At the specimen end of a darkfield microscope objective, a ring-shaped mirror must be clamped by its flange, and the lens nose inside it protected when the objective is set down. Take the flange's front face as zero, positive toward the specimen: the flange is 27.42 across, the mirror continues 25.2 across to 4.3, and its light leaves there 21 across, closing to a point on the axis at 18.3. The body offers a female thread 28 x 0.5 from -0.3 to 3, where an outer sleeve with a 27.2 mouth seats on the body and reaches 5.1; the lens nose, 15.4 across, ends at 5.9 to 6.3, as focus requires, and nothing may pass 7. About 2,000 a year, for room use, removable for service.

The ring has to press on the flange and nowhere else on the mirror. A 25.4 bore, 4.4 deep, clears the mirror by 0.1 both round it and in front of it.

The 28 thread is 2.8 long and ends 0.2 behind the body's face, so the sleeve seats on the body and not on this ring. Ahead of the thread the ring is 27 across, to pass the sleeve's mouth.

The opening tapers from 21 to 20. At the front face, 6.6 up, the light has closed to 21 x 11.7 / 14 = 17.55, so it passes freely. A 0.8 lip, 22 across, ends 0.3 to 0.7 ahead of the nose, for the objective to rest on when set face down. A 0.5 lip would end at 6.3, level with the nose in its foremost position, and the nose would meet the bench together with the lip. At 6.6 the lip is still short of 7, and leaves 11.7 to the specimen instead of 12.

Two 1.0 holes on a 25 circle take a pin spanner. They are 0.9 deep in a 1.4 face, so they stay blind. Turned aluminium 6061-T6, anodised black, keeps the ring light and dull.

CAD program (build123d, mm):

```python
"""Front ring."""

from build123d import *

MOUNT_L = 4.5
PARFOCAL, WORKING_DISTANCE = 45, 11.7
FOCUS_Z = MOUNT_L + PARFOCAL
FRONT_Z = FOCUS_Z - WORKING_DISTANCE
LEAD = 0.35
EDGE = 0.15
RING_THREAD = 28
MIRROR_SEAT_Z = 29.7
MIRROR_FLANGE_L = 1.5
MIRROR_MOUTH_D = 21
# The lip ends 0.3 ahead of the lens nose in its foremost position
RING_D, LIP_D, LIP_FOOT_D, LIP_H, OPENING_D, OPENING_L = 27, 22, 22.6, 0.8, 20, 0.8
RING_HOLE_D = 1
RING_HOLE_PCD = 25
RING_HOLE_DEPTH = 0.9
RING_BORE, RING_BORE_L, RING_SKIRT_L = 25.4, 4.4, 2.8
RING_Z = MIRROR_SEAT_Z + MIRROR_FLANGE_L
RING_L = FRONT_Z - RING_Z
RING_OUT = [(RING_THREAD, 0, LEAD), (RING_THREAD, RING_SKIRT_L, LEAD), (RING_D, RING_SKIRT_L),
            (RING_D, RING_L - LIP_H, EDGE), (LIP_FOOT_D, RING_L - LIP_H), (LIP_D, RING_L)]
RING_IN = [(RING_BORE, 0, EDGE), (RING_BORE, RING_BORE_L), (MIRROR_MOUTH_D, RING_BORE_L),
           (OPENING_D, RING_L - OPENING_L), (OPENING_D, RING_L, EDGE)]


def chamfered(points):
    """An outline as (radius, z), each chamfered corner replaced by its two ends."""
    corners = [Vector(p[0] / 2, p[1]) for p in points]
    result = []
    for i, (point, corner) in enumerate(zip(points, corners)):
        beside = corners[i - 1], corners[(i + 1) % len(corners)]
        result += [corner + (other - corner).normalized() * point[2] for other in beside] if point[2:] else [corner]
    return [(v.X, v.Y) for v in result]


def half_section(outside, inside):
    with BuildSketch(Plane.XZ) as section:
        Polygon(*chamfered(outside + inside[::-1]), align=None)
    return section.sketch


with BuildPart() as ring:
    revolve(half_section(RING_OUT, RING_IN), Axis.Z)
    with BuildSketch(Plane.XY.offset(RING_L - LIP_H)):  # pin spanner holes
        with PolarLocations(RING_HOLE_PCD / 2, 2):
            Circle(RING_HOLE_D / 2)
    extrude(amount=-RING_HOLE_DEPTH, mode=Mode.SUBTRACT)

result = ring.part
```
